Closes the rim of a drum worn at the hip, and carries its circuit board and, in a tray under that, its battery cell.

- Datum: the drum's axis; z outward through the hatch's middle, y along the axis, x across.
- Opening: 65 mm in x, 33.2 mm in y.
- A 1 mm rubber skin is glued on at radius 64, with 8 mm holes over the fixing points. A flap in it carries a rubber bung, 0.3 mm oversize all round, that plugs the charging well.
- Fixing: two 6 mm round bars along y at radius 58, 25° either side of z, each with an outward M3 thread.
- Board: outer face at z = 55.1, with four 2.4 mm holes on 31 × 25 mm. Screws of 2.2 mm stand 4.4 mm out of it.
- On the board: push buttons at (±5.5, −9), a lamp at (−13, −7) under a 3 mm light pipe that is glued into the hatch, and a charging socket at (0, 6) for a plug with a 10.6 × 8.5 mm grip.
- Thumb pressure, sweat, dust.
- 20 a year.

A curved shell with posts, wells and saddles on one piece suits powder printing, and PA12 takes thread-forming screws.

The shell lies between radii 62 and 64, so it is 2 mm thick and the skin brings it up to the rim. It measures 64.4 × 32.6 mm, which leaves 0.3 mm all round in the opening.

At each bar an 8 mm pad rises through the skin's hole to radius 64.8, with a countersink for an M3 screw. Its underside straddles the bar by 0.7 mm, so the hatch finds its place before the screws go in.

Four 5.6 mm posts reach down to the board. Their 1.7 mm pilots are 5.4 mm deep, a millimetre more than the screws need, and don't break through the outside.

The button wells are 8 mm, with a 3 mm web between them. The charging well is 12 × 9.5 mm, which clears the plug's grip by at least 0.5 mm a side. The light pipe gets a 3.3 mm hole.

CAD program (OpenSCAD, mm):

```openscad
// Board hatch. A part of the rim over two spacers, with posts for the board. z points outward from the shaft.

$fn = 96;
RIM_FN = 360;
eps = 0.01;

FIXED = 0.3;
M3_CLEAR = 3.4;
M3_SINK = 6.8;
DRUM_R = 65;
SIDE_IN = 17.5;
COVER_STEP_R = 62;
SPACER_R = 58;
SPACER_D = 6;
// board and cell come out together on one hatch
HATCH_L = 64.4;
HATCH_W = 32.6;
HATCH_SCREW_ANGLE = 25;
COVER_SCREW_R = 64.8;
COVER_PAD_D = 8;
COVER_PAD_H = 4.5;
SKIN_T = 1;
SKIN_R = DRUM_R - SKIN_T;
TAB_N = 84;
BOARD_R = 53.5;
BOARD_T = 1.6;
BOARD_HOLES = [31, 25];
POST_D = 5.6;
POST_PILOT = [1.7, 5.4];
BUTTON_AT = [[-5.5, -9], [5.5, -9]];
CHARGE_AT = [0, 6];
LAMP_AT = [-13, -7];
BUTTON_WELL = 8;
CHARGE_WELL = [12, 9.5, 1.5];
PIPE_D = 3;

top = BOARD_R + BOARD_T;

// A cylinder around the shaft.
module drum(r) {
    rotate([90, 0, 0])
        cylinder(r = r, h = 2 * SIDE_IN, center = true, $fn = RIM_FN);
}

module at_board_holes() {
    for (x = [-1, 1], y = [-1, 1])
        translate([x * BOARD_HOLES[0] / 2, y * BOARD_HOLES[1] / 2, top])
            children();
}

module at_hatch_screws() {
    for (way = [-1, 1])
        rotate([0, way * HATCH_SCREW_ANGLE, 0])
            children();
}

// A pad that straddles a rim spacer.
module cover_screw_pad() {
    translate([0, 0, COVER_SCREW_R - COVER_PAD_H])
        cylinder(d = COVER_PAD_D, h = COVER_PAD_H);
}

// The spacer's groove in the pad, with the countersunk hole for its screw.
module cover_screw_cut() {
    translate([0, 0, SPACER_R])
        rotate([90, 0, 0])
            cylinder(d = SPACER_D, h = SIDE_IN, center = true);
    translate([0, 0, SPACER_R])
        cylinder(d = M3_CLEAR, h = COVER_SCREW_R - SPACER_R + eps);
    translate([0, 0, COVER_SCREW_R - M3_SINK / 2])
        cylinder(r1 = 0, r2 = M3_SINK / 2 + eps, h = M3_SINK / 2 + eps);
}

module charge_well() {
    radius = CHARGE_WELL[2];
    translate(CHARGE_AT)
        offset(r = radius)
            square([CHARGE_WELL[0] - 2 * radius, CHARGE_WELL[1] - 2 * radius], center = true);
}

difference() {
    union() {
        intersection() {
            drum(SKIN_R);
            union() {
                difference() {
                    translate([-HATCH_L / 2, -HATCH_W / 2, 0])
                        cube([HATCH_L, HATCH_W, TAB_N]);
                    drum(COVER_STEP_R);
                }
                at_board_holes()
                    cylinder(d = POST_D, h = DRUM_R - BOARD_R);
            }
        }
        at_hatch_screws() cover_screw_pad();
    }

    at_board_holes()
        translate([0, 0, -eps])
            cylinder(d = POST_PILOT[0], h = POST_PILOT[1] + eps);

    translate([0, 0, BOARD_R])
        linear_extrude(DRUM_R - BOARD_R) {
            for (at = BUTTON_AT)
                translate(at) circle(d = BUTTON_WELL);
            translate(LAMP_AT) circle(d = PIPE_D + FIXED);
            charge_well();
        }

    at_hatch_screws() cover_screw_cut();
}
```
